Where cables leave the hollow arm of a drone, they need a seal that also holds them, since most of them flex outside at every folding of the arm and must not slide. The opening is a 24 mm round port in a flat aluminium face, 14 mm deep, with a groove 27 mm in diameter from 2 to 4 mm below the face. From 6 mm down it breaks into the 38 mm bore along which the cables come, and which must stay free. Four cables pass side by side: two of 8 mm, one of 5 mm and one of 3 mm. The place is open to rain, sun and −10 to 45 °C; 160 a year.

One piece of rubber can seal the port, hold itself in and grip the cables. EPDM stands sun, rain and cold.

The plug goes 6 mm into the port and is 24.4 mm across, a light squeeze in the 24 mm bore. A 26.4 mm bead snaps into the groove; its inner side is sloped for pushing in and its outer side is square against pulling out. A 28 mm flange, 2 mm thick, covers the port's edge.

Each cable has its own hole, 0.3 mm smaller than itself, so no gap is left between neighbours. The 8 mm cables sit side by side, the 5 mm one above and the 3 mm one below. At least 1.3 mm of rubber stays between holes and 2.6 mm outside them.

Outside, a neck 22 mm across and 9 mm long leaves room for a 7 mm band clamp, which closes the rubber on all four cables. Pressing in a simple mould forms bead, flange and holes together.

CAD program (build123d, mm):

```python
"""Sensor grip: a rubber plug that seals a port and holds its four cables. z = 0 on the port's face, z outward."""

from math import radians, sin, tan
from build123d import *

PORT_D = 24
GROOVE_D, GROOVE_Z, GROOVE_W = 27, 2, 2  # in each port, for the bead of its cable grip
GRIP_FLANGE, GRIP_T, GRIP_L, GRIP_NECK_D, GRIP_NECK_L = 28, 2, 6, 22, 9
GRIP_TIGHT, GRIP_SIGNAL_Y, GRIP_LOCK_Y = 0.3, 6, -6.5  # each cable has its own hole, so much smaller than itself
ARM_LEAD_D = 8
ARM_LEAD_Y = 4.5
SIGNAL_D = 5
THIN_D = 3
DOWN = (Align.CENTER, Align.CENTER, Align.MAX)


def outline(corners):
    """A face through corners (x, y) or (x, y, radius)."""
    spots, ends = [Vector(*c[:2]) for c in corners], []
    for k, (corner, spot) in enumerate(zip(corners, spots)):
        back, on = (spots[k - 1] - spot).normalized(), (spots[(k + 1) % len(spots)] - spot).normalized()
        r, half = corner[2] if len(corner) > 2 else 0, radians(back.get_angle(on)) / 2
        ends.append((spot + back * (r / tan(half)), spot + (back + on).normalized() * (r / sin(half) - r), spot + on * (r / tan(half))) if r else (spot,))
    edges = []
    for here, ahead in zip(ends, ends[1:] + ends[:1]):
        edges += [Edge.make_three_point_arc(*here)] if len(here) == 3 else []
        edges += [Edge.make_line(here[-1], ahead[0])] if (here[-1] - ahead[0]).length > 1e-6 else []
    face = Face(Wire(edges))
    return face if face.normal_at().Z > 0 else -face


def profile(corners):
    """A half section (radius, z) to revolve about z."""
    return Plane.XZ * outline(corners)


def drilled(d, depth):
    """A hole from z = 0 down."""
    Cylinder(d / 2, depth, align=DOWN, mode=Mode.SUBTRACT)


GRIP_TOP = GRIP_T + GRIP_NECK_L
GRIP_HOLES = [(-ARM_LEAD_Y, 0, ARM_LEAD_D), (ARM_LEAD_Y, 0, ARM_LEAD_D), (0, GRIP_SIGNAL_Y, SIGNAL_D)]
cables = GRIP_HOLES + [(0, GRIP_LOCK_Y, THIN_D)]

seat, bead, neck, top = PORT_D / 2 + 0.2, GROOVE_D / 2 - 0.3, GRIP_NECK_D / 2, -GROOVE_Z
section = [(0, -GRIP_L), (seat - 1, -GRIP_L), (seat, 1 - GRIP_L), (seat, top - GROOVE_W), (bead, top - GROOVE_W / 3), (bead, top), (seat, top), (seat, 0),
           (GRIP_FLANGE / 2, 0), (GRIP_FLANGE / 2, GRIP_T, 0.5), (neck, GRIP_T, 0.5), (neck, GRIP_TOP, 0.5), (0, GRIP_TOP)]
with BuildPart() as part:
    revolve(profile(section), Axis.Z)
    for x, y, d in cables:
        with Locations((x, y, GRIP_TOP)):
            drilled(d - GRIP_TIGHT, GRIP_TOP + GRIP_L)

result = part.part
```
